Inside a sealed vehicle housing, each 17 kg battery needs something to keep it in place on the floor. The battery's base is 252 × 202 mm with 10 mm corner radii, and it rests on a 4 mm foam pad that squeezes to 3 mm; straps from above hold it down. Measured from the battery's centre, the bay's end walls are 129 mm away at the nearest, and its side walls 105 and 118 mm. The floor is 15 mm aluminium and may be tapped. The housing is sometimes laid on its side for service, which puts 170 N sideways on the part. The air is dry, though a leak could bring in some salt water. We need 40 a year.

The battery needs locating on four sides, and the ends of the bay leave only 3 mm beyond it. That calls for thin walls, so I use 1.5 mm 5052-H32 sheet, laser-cut and bent, with no tooling to pay for.

The tray is 256 × 206 mm outside, which leaves 0.5 mm round the battery. Its four lips are 20 mm high. With the housing on its side, 170 N near the top of a 224 mm lip gives about 170 × 17 / (224 × 1.5²/6) = 34 MPa at the bend, which this sheet takes easily.

The corners are cut away for 16 mm, so the lips need no welded seams and water can run out. Four M4 screws on a 180 × 120 mm pattern hold the tray to the floor. Low button heads, 2.2 mm high, stay below the battery in holes through the squeezed pad.

The part in build123d (millimetres):

```python
"""Battery tray."""

from build123d import *

CLEAR = {3: 3.4, 4: 4.5, 5: 5.5, 6: 6.6, 8: 9, 10: 11, 12: 13.5}  # ISO 273 medium
BATTERY = (252, 202, 158)
BATTERY_TRAY, BATTERY_LIP, BATTERY_TRAY_CORNER = (BATTERY[0] + 4, BATTERY[1] + 4, 1.5), 20, 16
BATTERY_TRAY_SCREWS = [(x, y) for x in (-90, 90) for y in (-60, 60)]


def channel(plane, width, height, t, way=1):
    """The section of a sheet with both edges bent up, or down; the web lies from 0 to t."""
    web, edge, align = (0, 0, Align.MIN) if way > 0 else (t, -1, Align.MAX)
    with BuildSketch(plane) as section:
        for inset, mode in ((0, Mode.ADD), (t, Mode.SUBTRACT)):
            with BuildSketch(mode=mode) as face:
                with Locations((0, web + way * inset)):
                    Rectangle(width - 2 * inset, height, align=(Align.CENTER, align))
                fillet(face.vertices().group_by(Axis.Y)[edge], 2 * t - inset)
    return section.sketch


length, width, t = BATTERY_TRAY
with BuildPart() as tray:
    extrude(channel(Plane.YZ, width, BATTERY_LIP, t), length / 2 - BATTERY_TRAY_CORNER, both=True)
    extrude(channel(Plane.XZ, length, BATTERY_LIP, t), width / 2 - BATTERY_TRAY_CORNER, both=True)
    with Locations(BATTERY_TRAY_SCREWS):
        Hole(CLEAR[4] / 2)

result = tray.part
```
